- Needed: 60 a year, one per robot arm.
- It carries the wrist's first reducer ahead of the forearm, and keeps the reducer's oil out of the forearm.
- Datum: the forearm's front face, z = 0, on the shaft axis.
- At z = 0: bore Ø230, 8 deep; face Ø276; thirty M10 threads on Ø258.
- At z = 110: seat of the reducer case. Its body is Ø236 and reaches 45 back from the seat; its flange is Ø280 with thirty holes on Ø258.
- A tube of Ø60 turns on the axis at about 3,000 rpm.
- The reducer's oil must be filled and drained from outside.
- A sprung gauge pin marks the axis's zero at z = 85, 120° round from the first axis; the screws start at 6°.
- Loads: 6.1 kNm peak torque, about 4.5 kNm static bending.

Everything here is concentric, so the part is turned from 6061-T6 bar. The reducer's seat and the shaft seal's seat are cut in one chucking, which keeps the seal true to the tube.

The outside is Ø276, flush with the forearm. A spigot 6 long centres it at the back, and a Ø236 bore takes the reducer at the front. Thirty Ø11 holes run the full 110 mm, so one set of long screws clamps reducer, adapter and forearm together. At 6.1 kNm each screw's joint carries 6,100 / 0.129 / 30 = 1.6 kN by friction.

A 14 mm web between z 26 and 40 closes the inside. It holds a 60 × 80 × 8 lip seal on the tube. Two M10 × 1 plugs at z 51 open the oil room behind the reducer, at ±108°, midway between screw holes. The zero notch, Ø6 and 1 deep, also falls midway between two screws.

CAD program (build123d, mm):

```python
"""Wrist adapter."""

import math
from typing import NamedTuple
from build123d import *

def facing_y(y, x=0, z=0, way=1):
    return Plane((x, y, z), x_dir=(1, 0, 0), z_dir=(0, way, 0))


def facing_z(z, x=0, y=0, way=1):
    return Plane((x, y, z), x_dir=(1, 0, 0), z_dir=(0, 0, way))


def polar(radius, angle, about=(0, 0)):
    return about[0] + radius * math.cos(math.radians(angle)), about[1] + radius * math.sin(math.radians(angle))


def radial(at, radius, angle, height=0):
    """The plane that touches a cylinder about the normal of at."""
    return Plane(at.from_local_coords((*polar(radius, angle), height)), x_dir=at.z_dir,
                 z_dir=at.from_local_coords((*polar(1, angle), 0)) - at.origin)


def circle_of(count, diameter, start=0, about=(0, 0)):
    return [polar(diameter / 2, start + 360 * k / count, about) for k in range(count)]


CENTRE = [(0, 0)]
COARSE = {4: 0.7, 5: 0.8, 6: 1, 8: 1.25, 10: 1.5, 12: 1.75, 16: 2, 20: 2.5}
DRILL_POINT = 118


class Holes(NamedTuple):
    """Holes that go into a face. The depth of a tapped hole is that of its thread."""
    at: Plane
    spots: list
    d: float
    depth: float
    kind: str = "drill"  # or "tap", "ream"
    blind: bool = False
    counterbore: tuple = ()  # diameter, depth
    fine: float = 0

    @property
    def pitch(self):
        return self.fine or COARSE[self.d]

    @property
    def drill_depth(self):
        return self.depth + (3 * self.pitch if self.kind == "tap" and self.blind else 0)

    def places(self, lift=0):
        return [self.at.location * Pos(x, y, lift) for x, y in self.spots]


def taps(at, spots, d, depth, blind=True, fine=0):
    return Holes(at, spots, d, depth, "tap", blind, (), fine)


class Reducer(NamedTuple):
    """A cycloidal unit. z = 0 is the seat of its case; the carrier's face is at top, the back at -sink."""
    flange_d: float
    flange_t: float
    body_d: float
    top: float
    sink: float
    carrier_d: float
    head_t: float
    race_d: float
    core_d: float
    race_w: float
    input_d: float
    ring_screw: int
    ring: list
    carrier_screw: int
    carrier: list


LINK_LENGTH = 1300
FOREARM_LENGTH = 1025
PLAY = 0.06
PILOT_DEPTH = 5
CLEARANCE = {4: 4.5, 5: 5.5, 6: 6.6, 8: 9, 10: 11, 12: 13.5, 16: 17.5, 20: 22}
MAIN = Reducer(570, 35, 490, 75, 110, 400, 36, 450, 380, 35, 64, 20, circle_of(20, 530), 16, circle_of(18, 330, 10))
ELBOW = Reducer(450, 28, 380, 62, 90, 320, 34, 350, 294, 28, 64, 16, circle_of(20, 415, 9), 16, circle_of(18, 270, 10))
WRIST = Reducer(280, 18, 236, 53, 45, 210, 36, 224, 184, 18, 78, 10, circle_of(30, 258, 6), 12, circle_of(18, 186, 10))
A1_SEAT_Z = 500
DECK_Z = A1_SEAT_Z + MAIN.top - PILOT_DEPTH
DECK_T = 18
LINK_HUB_R = 282
CUP_FACE_Y = -262
ARM_BACK = -350
ARM_FRONT = 505
ARM_ROWS = [(ARM_BACK, -260, 260, 95, 5), (-250, -249, 263, 95, 5), (-170, -210, 264, 86, 4.6), (-60, -178, 240, 83, 4),
            (100, -160, 212, 86, 3.2), (230, -160, 188, 112, 2.5), (370, -150, 158, 133, 2.1), (ARM_FRONT, -138, 138, 138, 2)]
A3_SEAT_Y = CUP_FACE_Y - PILOT_DEPTH + ELBOW.top
ADAPTER_SPIGOT_D, ADAPTER_LENGTH = 230, 110
A3_STOP_R = 256
TUBE_SEAL = (60, 80, 8)
SWING_R = 117
SKIRT_D = 224
ADAPTER_D = 2 * ARM_ROWS[-1][3]
ADAPTER_HOLES = Holes(facing_z(ADAPTER_LENGTH), WRIST.ring, CLEARANCE[10], ADAPTER_LENGTH)
ADAPTER_WEB = (26, 40)  # back and front; with the lip seal on the tube, it shuts the reducer's oil off from the forearm
ADAPTER_PLUGS = [taps(radial(Plane.XY, ADAPTER_D / 2, a, 51), CENTRE, 10, 31, False, 1) for a in (108, -108)]
MASTERING = {"A1": -20, "A2": -90, "A3": 115, "A4": 0, "A5": -90, "A6": 0}
A1_MARK, A2_MARK, A4_MARK, A5_MARK_R, A6_MARK_X = (464, -152), (288, -135, -128), (143, 120, -435), 126, 255
SWING_PAD_Y = -SWING_R - 2
ELBOW_PAD_Y = A3_SEAT_Y - 4
NOTCHES = {axis: Holes(at, CENTRE, 6, 1, blind=True) for axis, at in {
    "A1": facing_z(DECK_Z + DECK_T - 5, *polar(*A1_MARK)), "A2": radial(facing_y(0), LINK_HUB_R, A2_MARK[1] - MASTERING["A2"], A2_MARK[2]),
    "A3": facing_y(ELBOW_PAD_Y, LINK_LENGTH - A3_STOP_R), "A4": radial(Plane.XY, ADAPTER_D / 2, A4_MARK[1], FOREARM_LENGTH + A4_MARK[2] - ARM_FRONT),
    "A5": facing_y(SWING_PAD_Y, A5_MARK_R, 0, -1), "A6": radial(Plane.XY, SKIRT_D / 2, 180, A6_MARK_X)}.items()}


def outline(points):
    """A face through corners (x, y), or (x, y, radius) where they are rounded."""
    turns = []
    for before, p, after in zip(points[-1:] + points[:-1], points, points[1:] + points[:1]):
        c = Vector(p[:2])
        if len(p) == 2:
            turns.append([c])
            continue
        a, b = ((Vector(q[:2]) - c).normalized() for q in (before, after))
        half = math.radians(a.get_angle(b)) / 2
        turns.append([c + a * p[2] / math.tan(half), c + (a + b).normalized() * (p[2] / math.sin(half) - p[2]), c + b * p[2] / math.tan(half)])
    edges = []
    for turn, following in zip(turns, turns[1:] + turns[:1]):
        edges += [Edge.make_three_point_arc(*turn)] if len(turn) == 3 else []
        edges.append(Edge.make_line(turn[-1], following[0]))
    return Face(Wire(edges))


def turned(profile, at=Plane.XY, mode=Mode.ADD):
    """Revolves corners (radius, height) about the normal of at."""
    half = Plane(at.origin, x_dir=at.x_dir, z_dir=-at.y_dir)
    return revolve(half * outline(profile), Axis(at.origin, at.z_dir), mode=mode)


def drilled(*patterns):
    """Cuts hole patterns; a blind hole ends in the drill's point."""
    drills = []
    for h in patterns:
        r, mouth = h.d / 2, h.counterbore[0] / 2 if h.counterbore else h.d / 2
        profile = [(0, 1), (mouth, 1)] + ([(mouth, -h.counterbore[1]), (r, -h.counterbore[1])] if h.counterbore else [])
        core = r - h.pitch / 2 if h.kind == "tap" else r
        if h.blind:
            profile += [(r, -h.depth), (core, -h.depth)] if core < r else []
            profile += [(core, -h.drill_depth), (0, -h.drill_depth - core / math.tan(math.radians(DRILL_POINT / 2)))]
        else:
            profile += [(r, -h.depth - 1), (0, -h.depth - 1)]
        drill = Solid.revolve(Plane.XZ * outline(profile), 360, Axis.Z)
        drills += [place * drill for place in h.places()]
    add(drills, mode=Mode.SUBTRACT)


def adapter_profile():
    spigot, bore, r = (ADAPTER_SPIGOT_D - PLAY) / 2, WRIST.body_d / 2, ADAPTER_D / 2
    floor, (back, front), seal, way = ADAPTER_LENGTH - WRIST.sink - 3, ADAPTER_WEB, TUBE_SEAL[1] / 2, TUBE_SEAL[0] / 2 + 3
    return [(spigot - 7, -6), (spigot - 1, -6), (spigot, -5), (spigot, 0), (r - 1, 0), (r, 1), (r, ADAPTER_LENGTH - 1), (r - 1, ADAPTER_LENGTH),
            (bore + 1, ADAPTER_LENGTH), (bore, ADAPTER_LENGTH - 1), (bore, floor), (spigot - 7, floor), (spigot - 7, front), (seal + 1, front), (seal, front - 1),
            (seal, front - TUBE_SEAL[2]), (way, front - TUBE_SEAL[2]), (way, back), (spigot - 7, back)]


with BuildPart() as adapter:
    turned(adapter_profile())
    drilled(ADAPTER_HOLES, NOTCHES["A4"], *ADAPTER_PLUGS)

result = adapter.part
```
